Tool builders plug their signal and air lines in at a robot's elbow. The sockets need a mount there that faces forward, along the forearm.

- It fixes to a flat vertical pad on the side of the elbow casting, about 37 mm long and 70 mm high, with two M6 threads 40 mm apart, one above the other.
- It carries one signal socket in a 28 mm hole, with a nut 39 mm across corners, and two air fittings in 17 mm holes, with nuts 28 mm across corners.
- All three stand up to 20 mm back from the panel's front, and their lines arrive from behind and above.
- Hand pull on a plug: 100 N.
- Dusty indoor air.
- 300 a year.

The pad faces sideways and the sockets forward, so one right-angle bend does the job. I use 4 mm S235, laser-cut with all its holes and bent once on the brake.

The panel is 120 mm high and stands 62 mm out from the pad. The three sockets sit in one column, 36 mm out. The signal socket is on top and 40 mm from the next, where the nuts need 33.5; the two air fittings are 36 mm apart and need 28.

The panel's front is 31 mm ahead of the screws, so bodies 20 mm deep end short of the screw heads.

A pull of 100 N at about 34 mm bends the corner with 3.4 N m. Over 120 × 4 mm that is 11 MPa, so the bracket needs no rib.

The model, in build123d:

```python
"""Outlet bracket. The origin is on the robot's elbow axis: x runs forward along the forearm, z up, and y out through the pad, whose face is at y = 134."""

import math
from functools import cache
from typing import NamedTuple
from build123d import *

WAYS = {"+X": (1, 0, 0), "-X": (-1, 0, 0), "+Y": (0, 1, 0), "-Y": (0, -1, 0), "+Z": (0, 0, 1), "-Z": (0, 0, -1)}
PITCH = {3: 0.5, 4: 0.7, 5: 0.8, 6: 1, 8: 1.25, 10: 1.5, 12: 1.75, 20: 2.5}
CLEARANCE = {3: 3.4, 4: 4.5, 5: 5.5, 6: 6.6, 8: 9, 10: 11, 12: 13.5, 20: 22}
HEAD = {3: 5.5, 4: 7, 5: 8.5, 6: 10, 8: 13, 10: 16, 12: 18, 20: 30}
COUNTERBORE = {4: 8, 5: 10, 6: 11, 8: 15, 10: 18, 12: 20, 20: 40}
CENTRE = ((0, 0),)
LEAD_IN = 0.5


def sign(way):
    return 1 if way[0] == "+" else -1


def back(way):
    return ("-" if way[0] == "+" else "+") + way[1]


def spot(way, level=0, a=0, b=0):
    """The plane that looks along way, at level on that axis and (a, b) on the other two."""
    origin = [a, b]
    origin.insert("XYZ".index(way[1]), level)
    return Plane(origin, x_dir=(0, 1, 0) if way[1] == "X" else (1, 0, 0), z_dir=WAYS[way])


def polar(radius, angle, at=(0, 0)):
    return at[0] + radius * math.cos(math.radians(angle)), at[1] + radius * math.sin(math.radians(angle))


def circle_of(count, d, start=0, at=(0, 0)):
    return tuple(polar(d / 2, start + k * 360 / count, at) for k in range(count))


def half_section(profile):
    """The face of a profile of (diameter, height) in the XZ plane."""
    points = [(d / 2, 0, z) for d, z in profile]
    return Face(Wire.make_polygon([p for p, q in zip(points, points[1:] + points[:1]) if p != q]))


def revolved(profile):
    return Solid.revolve(half_section(profile), 360, Axis.Z)


def outline(points):
    """The face of a polygon of (x, y), or (x, y, corner radius), that runs anticlockwise."""
    ends, arcs = [], []
    for before, here, after in zip([points[-1], *points], points, [*points[1:], points[0]]):
        p = Vector(here[:2])
        u, v = (Vector(before[:2]) - p).normalized(), (Vector(after[:2]) - p).normalized()
        radius, half = (*here, 0)[2], math.radians(u.get_angle(v)) / 2
        ends.append((p + u * (radius / math.tan(half)), p + v * (radius / math.tan(half))))
        if radius:
            arcs.append(Edge.make_three_point_arc(ends[-1][0], p + (u + v).normalized() * (radius / math.sin(half) - radius), ends[-1][1]))
    face = Face(Wire.combine(arcs + [Edge.make_line(a[1], b[0]) for a, b in zip(ends, ends[1:] + ends[:1]) if (a[1] - b[0]).length > 1e-6])[0])
    return face if face.normal_at().Z > 0 else -face


def laid_on(face, way, level):
    """A face drawn in (a, b), as the plane that looks along way sees it, and that plane."""
    plane = spot(way, level)
    if sum(plane.y_dir) < 0:
        face = face.rotate(Axis.X, 180)
    return face if face.normal_at().Z > 0 else -face, plane


class Bore(NamedTuple):
    """Round holes whose mouths look along way. cored: the hole that is there before; fit: to H7; sunk: a countersink's diameter."""
    name: str
    way: str
    mouth: float
    d: float
    depth: float
    points: tuple = CENTRE
    cored: float = 0
    fit: bool = False
    through: bool = False
    lead_in: bool = True
    past_reamer: float = 1
    sunk: float = 0

    @property
    def rim(self):
        return self.sunk or self.d + 2 * LEAD_IN * (self.fit and self.lead_in)

    @property
    def drill(self):
        return round(self.d, 1) - 0.25 * self.fit

    def cutters(self):
        top = [(0, 0), (self.rim, 0), (self.d, (self.d - self.rim) / 2)]
        floor = [(self.d, -self.depth), (0, -self.depth)]
        if self.fit and self.d <= 25 and not self.through:
            drilled = self.depth + self.past_reamer
            floor[1:] = [(self.drill, -self.depth), (self.drill, -drilled), (0, -drilled - 0.3 * self.drill)]
        return [spot(self.way, self.mouth, *p) * revolved(top + floor) for p in self.points]


class Thread(NamedTuple):
    """Tapped holes. drilled: the depth of the core hole, if it runs on as a passage."""
    name: str
    way: str
    mouth: float
    d: float
    depth: float
    points: tuple = CENTRE
    through: bool = False
    fine: float = 0
    drilled: float = 0

    @property
    def pitch(self):
        return self.fine or PITCH[self.d]

    @property
    def core_depth(self):
        return self.drilled or self.depth + (0 if self.through else 3 * self.pitch)

    def cutters(self):
        core = self.d - self.pitch
        floor = [(0, -self.depth)] if self.through else [(core, -self.depth), (core, -self.core_depth), (0, -self.core_depth - 0.3 * core)]
        return [spot(self.way, self.mouth, *p) * revolved([(0, 0), (self.d, 0), (self.d, -self.depth), *floor]) for p in self.points]

    def listed(self):
        return [thread(spot(self.way, self.mouth, *p), self.d, self.pitch, 0, -self.depth) for p in self.points]


class Screws(NamedTuple):
    """ISO 4762 screws whose heads look along way and bear at seat; the tapped piece begins at face."""
    name: str
    d: int
    length: int
    way: str
    seat: float
    face: float
    points: tuple = CENTRE

    @property
    def grip(self):
        return abs(self.seat - self.face)

    def holes(self, from_behind=False):
        way, mouth = (back(self.way), self.face) if from_behind else (self.way, self.seat)
        return Bore(self.name + " holes", way, mouth, CLEARANCE[self.d], self.grip, self.points, through=True)

    def sinks(self, depth):
        return Bore(self.name + " seats", self.way, self.seat + sign(self.way) * depth, COUNTERBORE[self.d], depth, self.points)

    def threads(self, through=0):
        return Thread(self.name + " threads", self.way, self.face, self.d, through or math.ceil(self.length - self.grip + 2 * PITCH[self.d]), self.points, bool(through))

    def copies(self, *frames):
        return [frame * spot(self.way, self.seat, *p).location * make_screw(self.d, self.length) for frame in frames for p in self.points]


def thread(plane, d, pitch, start, end, male=False):
    return {"male": male, "d": d, "pitch": pitch, "from": list(plane.origin + plane.z_dir * start), "to": list(plane.origin + plane.z_dir * end)}


FOREARM_RISE = 210
SHEET = 4
ROUND_HOLE = 28
AIR_HOLE = 17
OUTLET_PAD, OUTLET_FACE = 134, 196
OUTLET_SCREWS = Screws("Outlet bracket screw", 6, 16, "+Y", OUTLET_PAD + SHEET, OUTLET_PAD, ((165, 190), (165, 230)))
USER_OUTLET, AIR_OUTLETS = (170, 246), ((170, 170), (170, 206))
OUTLET_BRACKET = ("Z", FOREARM_RISE, 120, SHEET, ((150, OUTLET_PAD + SHEET / 2), (OUTLET_FACE - SHEET / 2, OUTLET_PAD + SHEET / 2), (OUTLET_FACE - SHEET / 2, 196)))


def turn(profile, axis="Z", at=(0, 0), mode=Mode.ADD):
    plane = spot("+" + axis, 0, *at)
    revolve(plane * half_section(profile), Axis(plane.origin, plane.z_dir), mode=mode)


def rod(profile, axis="Z", at=(0, 0), mode=Mode.ADD):
    turn([(0, profile[0][1]), *profile, (0, profile[-1][1])], axis, at, mode)


def machine(*cuts):
    for cut in cuts:
        add(cut.cutters(), mode=Mode.SUBTRACT)


def plate(face, way, level, thickness, *cuts):
    face, plane = laid_on(face, way, level)
    with BuildPart() as part:
        extrude(plane * face, thickness)
        machine(*cuts)
    return part.part


def bent_strip(strip, *cuts):
    """A strip bent with an inside radius of 1.2 thicknesses."""
    axis, middle, width, thickness, line = strip
    points = [Vector(p) for p in line]
    runs = [(b - a).normalized() for a, b in zip(points, points[1:])]
    sides = []
    for side in (1, -1):
        edge = []
        for p, u, v in zip(points, [runs[0], *runs], [*runs, runs[-1]]):
            corner = p + Vector(0, 0, side).cross(u + v) * (thickness / 2 / (1 + u.dot(v)))
            bend = side * u.cross(v).Z
            edge.append((corner.X, corner.Y, 0 if abs(bend) < 1e-9 else BEND_RADIUS * thickness + thickness * (bend < 0)))
        sides += edge[::side]
    return plate(outline(sides), "+" + axis, middle - width / 2, width, *cuts)


BEND_RADIUS = 1.2  # times the thickness
OUTLET_HOLES = (OUTLET_SCREWS.holes(), Bore("User outlet", "+X", OUTLET_FACE, ROUND_HOLE, SHEET, (USER_OUTLET,)), Bore("Air outlets", "+X", OUTLET_FACE, AIR_HOLE, SHEET, AIR_OUTLETS))


def hex_socket(d, top, depth):
    extrude(Pos(0, 0, top) * outline(list(circle_of(6, d))), -depth, mode=Mode.SUBTRACT)


@cache
def make_screw(d, length):
    with BuildPart() as part:
        rod([(d - 1.2, -length), (d, 0.6 - length), (d, 0), (HEAD[d], 0), (HEAD[d], 0.9 * d), (HEAD[d] - 0.18 * d, d)])
        hex_socket(0.92 * d, d, 0.55 * d)
    return part.part


result = bent_strip(OUTLET_BRACKET, *OUTLET_HOLES)
```
